- Grips the end of a toothed belt from below against a flat steel body, and passes the belt's pull to it.
- Belt: HTD 8M, 50 wide, 5.6 thick with teeth 3.4 high, teeth down. Up to 3.8 kN.
- Datum: the belt's cut end and its back. The body's underside lies on the back and ends 25.5 past the cut; it is 47.2 wide.
- Two M8 screws come down through the body, 9.5 past the cut, ±12.5 across, and reach 11.5 below its underside.
- Room: a fixed slot 52 wide, floor 20 below the belt's back, in which the part travels; 11 free beyond the body's end.
- The belt must not be cut or crushed.
- Needed: 1,600 a year.

Friction alone is a poor hold for 3.8 kN, so the plate is a rack. Seven HTD grooves carry about 540 N each. Its width equals the belt's 50 mm, which leaves 1 mm a side in the slot.

Past the cut end a heel, 24 mm long and 13.9 mm thick, takes the two M8 threads. When the screws bring it up to the body, the belt is squeezed by 0.3 mm and no more, however hard they are tightened. A lip rises 2.1 mm behind the body's end and takes the pull: 3,800 / (47.2 × 2.1) = 38 MPa of contact pressure. The screws only clamp.

I saw it from bright C45 flat and mill grooves, heel and lip from one zero, because their heights set the squeeze. Under the grooves 8.5 mm of steel remain. The groove edges are rounded to 0.9 mm for the belt's sake, and blackening slows rust. The top edge at the rack's free end, where the loaded belt leaves it, has the same 0.9 mm radius: a sharp one would press 0.3 mm into the belt and could cut it.

The part in CadQuery (millimetres):

```python
"""Clamp plate. A rack with HTD 8M grooves. Two screws draw its heel onto the body, and so its teeth into the belt.

X runs from the rack's free end to the lip, Z up from the underside. The belt's cut end lies at X = 57, its back at Z = 13.9.
"""

import math
import cadquery as cq

PITCH, TEETH = 8, 26
BELT_W, BELT_T = 50, 5.6
TOOTH_H = 3.4
CORD_DEPTH = 0.69
GROOVE_H, GROOVE_R, GROOVE_FLANK, TIP_R = 3.5, 2.7, 11, 0.9
PITCH_R = PITCH * TEETH / math.tau
PULLEY_R = PITCH_R - CORD_DEPTH
AXLE_Z = 39.5
BELT_GAP = 21 * PITCH  # between its two ends, under the slide
BELT_LAND_Z = AXLE_Z + PULLEY_R
BELT_BACK_Z = BELT_LAND_Z + BELT_T - TOOTH_H
SLIDE_L = 304
BELT_END_V = (SLIDE_L - BELT_GAP) / 2
PLATE_TEETH, PLATE_END, PLATE_W, PLATE_T = 7, 5, BELT_W, 12  # no wider than the belt, so that it runs in the belt's slot
PLATE_V = BELT_END_V - (PLATE_TEETH - 0.5) * PITCH - PLATE_END
BELT_SQUEEZE = 0.3  # once the screws have drawn the plate's heel onto the body
PLATE_Z = BELT_LAND_Z + BELT_SQUEEZE - PLATE_T
HEEL_V, HEEL_L = BELT_END_V + 1.5, 24  # the plate's heel stands behind the belt's end
HEEL_T = BELT_BACK_Z - PLATE_Z
CLAMP_L = HEEL_V + HEEL_L
LIP_L, LIP_T = 5.5, 16  # the belt draws this lip of the plate against the body's end
PLATE_L = CLAMP_L + LIP_L - PLATE_V
CLAMP_SCREW_V = HEEL_V + 8
CLAMP_SCREW_Y = 12.5
SIDES = (-1, 1)
CLAMP_SCREW_SPOTS = [(CLAMP_SCREW_V, j * CLAMP_SCREW_Y) for j in SIDES]


def groove(profile, x):
    """Continue the profile through one HTD 8M groove: its mouth lies on the rack's top, its round bottom below."""
    flank, centre = math.radians(GROOVE_FLANK), GROOVE_R - GROOVE_H
    foot = (GROOVE_R * math.cos(flank), centre - GROOVE_R * math.sin(flank))
    mouth = foot[0] - foot[1] * math.tan(flank)
    return (
        profile.lineTo(x - mouth, PLATE_T)
        .lineTo(x - foot[0], PLATE_T + foot[1])
        .threePointArc((x, PLATE_T - GROOVE_H), (x + foot[0], PLATE_T + foot[1]))
        .lineTo(x + mouth, PLATE_T)
    )


heel_x = HEEL_V - PLATE_V
profile = cq.Workplane("XZ").moveTo(0, 0).lineTo(0, PLATE_T)
for k in range(PLATE_TEETH):
    profile = groove(profile, PLATE_END + k * PITCH)

plate = (
    profile.lineTo(heel_x, PLATE_T)
    .lineTo(heel_x, HEEL_T)
    .lineTo(PLATE_L - LIP_L, HEEL_T)
    .lineTo(PLATE_L - LIP_L, LIP_T)
    .lineTo(PLATE_L, LIP_T)
    .lineTo(PLATE_L, 0)
    .close()
    .extrude(PLATE_W / 2, both=True)
)

# The groove edges, and the free end's edge, where the loaded belt leaves the rack
plate = plate.edges(
    cq.selectors.BoxSelector((-1, -1, PLATE_T - 1), (heel_x - 1, 1, PLATE_T + 1))
).fillet(TIP_R)

plate = (
    plate.copyWorkplane(cq.Workplane("XY", origin=(0, 0, HEEL_T)))
    .pushPoints([(v - PLATE_V, y) for v, y in CLAMP_SCREW_SPOTS])
    .cskHole(8, 9, 90)
)

result = plate
```
